This part joins the two steel plates of a robot stand, which lie 166 mm apart face to face. It is welded to both, centred on them. Four M6 fixture holes on a 120 mm square in the lower plate must stay inside it. Outside, four gussets with 112 mm feet run along the diagonals toward the floor anchors, whose washers begin 232 mm from the centre.

Loads at the top are 2 kN m of tipping, 1.2 kN m of twist and 2 kN of weight. The torch works 1.4 m from the axis, so a tilt of 0.1 mrad already moves it by 0.14 mm. Annual need: 300.

Stiffness decides here, not strength. A round pipe is equally stiff whichever way the arm points, and it needs only two square saw cuts.

The fixture holes reach 88 mm from the centre, so the bore must exceed 177 mm. The gussets and anchor washers limit the outside to 240 mm. Pipe of 219 mm with an 8 mm wall fits between, with a 203 mm bore.

Its second moment is 29.6 million mm⁴. Under 2 kN m the top tilts by 2×10⁶ × 166 / (210,000 × 29.6×10⁶) = 0.05 mrad, or 0.07 mm at the torch. Bending stress is only about 7 MPa. S235 welds readily to the plates. The length is the full 166 mm gap, so the ends bear on both plates.

The part in CadQuery (millimetres):

```python
"""Stand column."""

import cadquery as cq

STAND_HEIGHT = 200
STAND_PLATE_THICKNESS = 16
STAND_FACE = 18
COLUMN_D, COLUMN_WALL, COLUMN_HEIGHT = 219, 8, STAND_HEIGHT - STAND_PLATE_THICKNESS - STAND_FACE


def make_ring(bore, outside, width):
    """A plain ring or pipe that stands on z = 0: here the column."""
    return cq.Workplane("XY").circle(outside / 2).circle(bore / 2).extrude(width)


result = make_ring(COLUMN_D - 2 * COLUMN_WALL, COLUMN_D, COLUMN_HEIGHT)
```
